- Fixed gripping face of a clamp that lifts steel plates upright; a toothed cam presses the plate on to it.
- Seat: a round recess, 24.25 mm across and 7 mm deep, in a steel jaw. In its floor is a 6.6 mm hole through a 7 mm web, with an 18 mm bore open below.
- The plate must bear 5 mm above the jaw's face.
- The cam is 14 mm wide and presses within 2.5 mm of the pad's centre.
- Load: 24.5 kN down and 4.9 kN sideways, in the direction in which the plate hangs; double at proof.
- Plates are up to 350 HV, with scale, often wet.
- It wears, and a yard workshop must be able to change it with hand tools.

A plate of 350 HV would soon blunt soft teeth, so the pad is 16MnCr5, turned and then case hardened to 55–60 HRC. It is 24 mm across, to drop into its seat, and 12 mm high: 7 mm in the recess and 5 mm above it. The recess's wall takes the sideways load, so the fastener only has to keep the pad in.

That fastener is an M6 socket-head bolt. Its head lies in an 11 mm counterbore, 7.5 mm deep, which leaves the 6 mm head 1.5 mm below the plate.

The teeth are two rings, so the pad grips alike however it is turned in its seat. One round-bottomed groove, 1.2 mm deep, parts them, and chamfers on the rim and the counterbore form their other flanks. The lands left are about 0.4 mm wide. They have some 43 mm² in all, so they press with 24,500 / 43 = 570 MPa on average. That is well below the hardness of the plate, so the bite has to be tested.

The part in CadQuery (millimetres):

```python
"""Pad."""

import cadquery as cq

PAD_D = 24
PAD_H = 12
PAD_CHAMFER = 1.25
PAD_GROOVE_R, PAD_BALL_D, PAD_GROOVE_DEPTH = 8.5, 4, 1.2
BOLT_HOLE, HEAD_BORE, HEAD_DEPTH, HEAD_SINK = 6.6, 11, 7.5, 0.8
EDGE = 0.5

pad = (
    cq.Workplane("XY")
    .circle(PAD_D / 2)
    .extrude(PAD_H)
    .faces(">Z")
    .edges()
    .chamfer(PAD_CHAMFER)
    .faces("<Z")
    .edges()
    .chamfer(EDGE)
    .faces(">Z")
    .workplane(origin=(0, 0, PAD_H))
    .cboreHole(BOLT_HOLE, HEAD_BORE, HEAD_DEPTH)
)
pad = pad.faces(">Z").edges(cq.selectors.RadiusNthSelector(0)).chamfer(HEAD_SINK)

floor_z = PAD_H - HEAD_DEPTH
pad = (
    pad.edges(cq.selectors.BoxSelector((-1, -1, floor_z - 0.1), (1, 1, floor_z + 0.1)))
    .edges(cq.selectors.RadiusNthSelector(-1))
    .fillet(EDGE)
)

groove = (
    cq.Workplane("XZ")
    .moveTo(PAD_GROOVE_R, PAD_H - PAD_GROOVE_DEPTH + PAD_BALL_D / 2)
    .circle(PAD_BALL_D / 2)
    .revolve(360, (0, 0, 0), (0, 1, 0))
)

result = pad.cut(groove)
```
